A three-wheeled cleaning robot rolls on one swivel caster in front. The caster is shorter than the gap under the chassis, and this part joins the two.

- Chassis underside: level, 203 mm above the floor. It has four 6.6 mm holes on 140 mm across by 54 mm along, centred on the swivel axis.
- Caster: 100 mm high overall. Its top plate is 77 × 67 mm with four 8.2 mm holes on 61.5 × 51.5 mm, the longer sides across the robot.
- Load: 330 N down, with 190 N level in any direction when the wheel meets a floor joint.
- All fixings must be reachable with ordinary tools.
- Wet floors and diluted disinfectant.
- 200 a year.

The gap to fill is 203 − 100 = 103 mm. A hat-shaped bracket does that in one piece: laser-cut from 4 mm S235, bent four times and powder coated. No weld is needed.

The crown is 106 mm wide and 80 long. The caster's bolts sit 31 mm from the centre and the webs' inner faces at 49, so an M8 nut and its spanner fit between. The feet reach 26 mm outward and put the chassis screws at 70 mm, clear of the bends and open to a key from below.

Sideways push is the weak direction, because it bends the webs across their thickness. 190 N over about 99 mm, shared by two webs held at both ends, gives 190 × 99 / 4 = 4.7 N·m. On 80 × 4² / 6 = 213 mm³ that is 22 MPa, about a tenth of the yield. The push acts at the floor, 100 mm lower, which adds less than 200 N along each web. Along the robot the webs stand edge-on and are far stiffer.

The inside radius equals the sheet, 4 mm, which suits mild steel. The ends stay open, so water runs out.

CAD program (CadQuery, mm):

```python
"""Caster bracket, drawn upside down: the feet at z = 0 go up against the chassis, and the crown at z = 103 takes the caster. x runs across the robot."""

import cadquery as cq

CLEAR = {3: 3.4, 4: 4.5, 5: 5.5, 6: 6.6, 8: 9}
CHASSIS_T, CHASSIS_TOP = 4, 207
CHASSIS_LOW = CHASSIS_TOP - CHASSIS_T
CASTER_H = 100
CASTER_HOLES = (61.5, 51.5)
CASTER_HAT, CASTER_HAT_SCREWS = (106, 80, 26), (140, 54)  # width, length, foot


def hat(width, length, foot, height, t):
    """A bracket that stands on two feet at z = 0."""
    x, inner, end = width / 2, width / 2 - t, width / 2 + foot

    def bends(*corners):
        return lambda e: (round(abs(e.Center().x), 3), round(e.Center().z, 3)) in corners

    return (
        cq.Workplane("XZ")
        .polyline([
            (-end, 0), (-inner, 0), (-inner, height - t), (inner, height - t), (inner, 0), (end, 0),
            (end, t), (x, t), (x, height), (-x, height), (-x, t), (-end, t),
        ])
        .close()
        .extrude(length / 2, both=True)
        .edges("|Y").filter(bends((x, t), (inner, height - t))).fillet(t)  # inside of the bends
        .edges("|Y").filter(bends((inner, 0), (x, height))).fillet(2 * t)  # outside of the bends
    )


def make_caster_bracket():
    height = CHASSIS_LOW - CASTER_H
    return (
        hat(*CASTER_HAT, height, CHASSIS_T)
        .copyWorkplane(cq.Workplane("XY", origin=(0, 0, height)))
        .rarray(*CASTER_HOLES, 2, 2)
        .hole(CLEAR[8])
        .rarray(*CASTER_HAT_SCREWS, 2, 2)
        .hole(CLEAR[6])
    )


result = make_caster_bracket()
```
